The body of a robot's wrist joint holds gear, motor and brake on one axis and takes the next link at its side. Heights are from the output face. The gear, 70 mm across, seats at 33.5 mm with eight M3 screws on a 64 mm circle. The stator, 50 mm across, lies between 36 and 51 mm, and a 24 x 5 mm bearing between 55 and 60 mm. A drive board stands on three M3 posts at a radius of 24.5 mm, from 62 mm up. A 6 mm brake catch slides under it, 17 mm off the axis. The side link's axis is at 52.65 mm and its face 42 mm out; it has a 53.9 x 4.8 mm spigot and eight M3 screws on a 63 mm circle. An M3 screw through the branch's side, 2.5 mm behind the face, pins the spigot. Wires pass from the board to that link. A 54 mm seal plate lies behind the gear, up to 35.3 mm, and a 1 mm snap ring keeps the bearing in from the front. An encoder reader stands at 62 mm on two M2.5 screws, 9 mm apart and 25 mm off the axis. A cap closes the rear. Peak torque is 28 N m; IP54; 300 a year.

Wires must get past the motor to the side link, through a narrow space whose floor is up to 49 mm below the rear rim. A long 6 mm cutter would reach it, but slowly. So the body is sand cast in A356 round one core, then milled. The core leaves a ring 6.5 mm wide between the outer skin and the motor's barrel, open into the branch.

All seats step down from the front: 70, 54, 50, 46 and 24 mm. They can be bored from one side in one clamping, which keeps gear, motor and bearing in line. The walls are 3.5 mm. Only 2 mm are left between the gear's seat and the pilot bore, and 1.4 mm at the ends of four of the link's screw holes.

The branch, 75 mm across, is blended in with a 6 mm radius and has a 54 mm pilot bore 5 mm deep. The rear rim slopes by 20°. It clears the branch by 3 mm and drops on the far side, so the board is easy to reach. A reamed bore 8.5 mm deep guides the brake catch, so the casting takes the brake's force. Only 0.9 mm of metal is left between its floor and the motor's space, so it is milled flat with a 5.8 mm end mill before it is reamed: a common drill of that size has a 1.7 mm point, which would break through.

The model, in FreeCAD:

```python
"""Small housing."""

from math import radians, tan

import FreeCAD as App
import Part
from FreeCAD import Vector

PITCH = {2.5: 0.45, 3: 0.5}
BEARING_FIT = 0.01
LEAD_IN = 0.4
CAP_SLOPE = 20
READER_SCREW = 12.5
READER_PITCH = 9
CATCH_D = 6
CATCH_DEPTH = 8.5
REAMER_RUN = 0.6
SEAL_PLATE_T = 1.3
SEAL_PLATE_GAP = 0.5
RETAINER_GROOVE = 1.1
RETAINER_DEPTH = 0.6
SPIGOT_H = 4.8
PILOT_H = SPIGOT_H + 0.2
ALIGN_DROP = 2.5
ALIGN_HOLE = 3.1
ALIGN_SPOT = 6.5
ALIGN_SINK = 0.5

X, Y, Z = Vector(1, 0, 0), Vector(0, 1, 0), Vector(0, 0, 1)


def place(x, y, z, axis=Z, angle=0):
    return App.Placement(Vector(x, y, z), App.Rotation(axis, angle))


def polar(angle, r, z=0):
    """A place at radius r, turned about the z axis."""
    return place(0, 0, 0, Z, angle) * place(r, 0, z)


def put(shape, placement):
    return shape.transformed(placement.toMatrix())


d, wall, seam = 77, 3.5, 10.5
branch_d, branch_z, branch_x, blend = 75, 52.65, 42, 6
cap_top = 102
screw, screws, screw_circle, screw_len = 3, 8, 63, 8
spigot, rim_t = 54, 2.5
gear_d, gear_len, ring_len = 70, 23.5, 15
gear_circle, gear_screws, gear_screw_len = 64, 8, 20
ledge, bulkhead = 44, 62
stator_d, stator_top = 50, 51
lead_x, lead_y, lead_z, lead_hole = 18, -9, 53.2, 6.5
bearing_d, bearing_w = 24, 5
align_angle, align_len = 95, 16
star_d, disc_d = 34, 25
post_r, post_angles = 24.5, (60, 180, 300)
reader_angle, brake_angle = 120, 240

gear_z = seam - 0.5
gear_top = gear_z + gear_len
rear_z = bulkhead - 2 - bearing_w
seal_top = gear_top + SEAL_PLATE_GAP + SEAL_PLATE_T
rim_z = branch_z + branch_d / 2 + 3 - d / 2 * tan(radians(CAP_SLOPE))
branch = place(branch_x, 0, branch_z, Y, 90)
rim = place(0, 0, rim_z, Y, -CAP_SLOPE)
reader = polar(reader_angle, disc_d / 2)
catch = polar(brake_angle, star_d / 2)
posts = [polar(a, post_r) for a in post_angles]


def tapped(size, depth):
    """A blind thread with its tap drill's run-out."""
    drill = round(size - PITCH[size], 2)
    return sunk(size, depth).fuse(sunk(drill, depth + 2 * PITCH[size]))


def reamed(d, depth):
    """A blind reamed hole with its end mill's run-out. The floor is milled flat, as a drill's point would pierce it."""
    return sunk(d, depth).fuse(sunk(round(d - 0.2, 1), depth + REAMER_RUN))


def sunk(d, depth):
    return Part.makeCylinder(d / 2, depth, Vector(0, 0, -depth))


def circle_of(d, count, z=0):
    """Places on a bolt circle, half a step off the x axis."""
    return [polar(360 * (k + 0.5) / count, d / 2, z) for k in range(count)]


def housing_skin(low, high, out):
    """The barrel from low to high with its side branch blended in."""
    # the barrel's seam line is turned away from the branch
    barrel = put(Part.makeCylinder(d / 2, high - low), place(0, 0, low, Z, 180))
    side = put(Part.makeCylinder(branch_d / 2, out), place(0, 0, branch_z, Y, 90))
    skin = barrel.fuse(side).removeSplitter()
    return skin.makeFillet(blend, [e for e in skin.Edges if type(e.Curve) not in (Part.Line, Part.Circle)])


def housing_room(high, out, wall):
    """The cored room under the cap and in the branch, round the motor's barrel. Bosses and ribs are left standing in the large housing only."""
    room = put(Part.makeCylinder(spigot / 2 - 1.5, out), place(0, 0, branch_z, Y, 90))
    room = room.cut(Part.makeCylinder(d / 2 - 0.2, ledge))
    room = room.fuse(Part.makeCylinder(d / 2 - wall, high - ledge, Vector(0, 0, ledge))).removeSplitter()
    return room.cut(Part.makeCylinder(stator_d / 2 + wall, bulkhead))


def align_port(d):
    """Where the alignment screw's axis leaves the diameter d, under a coupling face."""
    return polar(align_angle, d / 2, -ALIGN_DROP) * place(0, 0, 0, Y, 90)


def align_seat(d):
    return align_port(d - 2 * ALIGN_SINK)


def coupling_face(face, d):
    """Pilot bore and threads that take an output flange or a tube end, and the hole of the alignment screw.

    The dry, clamped face holds 230 N m (small: 60) at a friction of 0.15. The screw pins the spigot, so that the bayonet can't turn back, and bears 160 N m more (95).
    """
    lead_in = Part.makeCone(spigot / 2, spigot / 2 + LEAD_IN, LEAD_IN, Vector(0, 0, -LEAD_IN))
    tools = [put(sunk(spigot, PILOT_H), face), put(lead_in, face)]
    thread = tapped(screw, screw_len - rim_t + 1.5 * PITCH[screw])
    tools += [put(thread, face * p) for p in circle_of(screw_circle, screws)]
    seat = face * align_seat(d)
    tools.append(put(sunk(ALIGN_HOLE, (d - spigot) / 2), seat))
    tools.append(put(Part.makeCylinder(ALIGN_SPOT / 2, align_len), seat))
    return tools


def housing_bores():
    """Diameter of each bore and the height from the output face at which it ends: seats of gear, seal plate, stator and rear bearing, and the reliefs behind the last two."""
    return [(gear_d, gear_top), (stator_d + 4, seal_top), (stator_d, stator_top), (stator_d - 4, stator_top + 1),
            (bearing_d - BEARING_FIT, bulkhead - 2), (bearing_d - 3, bulkhead + 1)]


housing = housing_skin(0, cap_top, branch_x + 10)
housing = housing.common(Part.makeBox(d + branch_x, 2 * d, cap_top, Vector(-d, -d, seam)))
housing = housing.cut(put(Part.makeBox(2 * d, 2 * d, d, Vector(-d, -d, 0)), rim))
housing = housing.cut(housing_room(cap_top, branch_x + 1, wall))

cuts = []
mouth = seam
for bore, top in housing_bores():
    cuts.append(Part.makeCylinder(bore / 2, top))
    if top - mouth > 4:
        cuts.append(Part.makeCone(bore / 2 + LEAD_IN, bore / 2, LEAD_IN, Vector(0, 0, mouth)))
    mouth = top
cuts.append(put(sunk(bearing_d + 2 * RETAINER_DEPTH, RETAINER_GROOVE), place(0, 0, rear_z)))
cuts += coupling_face(branch, branch_d)

gear_thread = tapped(screw, gear_screw_len - ring_len + 1.5 * PITCH[screw])
for p in circle_of(gear_circle, gear_screws, gear_top):
    cuts.append(put(gear_thread, p * place(0, 0, 0, X, 180)))
for p in posts:
    cuts.append(put(tapped(3, 5.5), place(0, 0, bulkhead) * p))
for s in (-1, 1):
    cuts.append(put(tapped(2.5, 6), reader * place(READER_SCREW, s * READER_PITCH / 2, bulkhead)))

mouth = stator_d / 2 + wall + 1
# opens behind the stator, whose leads are threaded through ahead of it
cuts.append(put(sunk(lead_hole, mouth - lead_x + 2), place(mouth, lead_y, lead_z, Y, 90)))
cuts.append(put(reamed(CATCH_D, CATCH_DEPTH), place(0, 0, bulkhead) * catch))

for tool in cuts:
    housing = housing.cut(tool)

result = housing.removeSplitter()
Part.show(result)
```
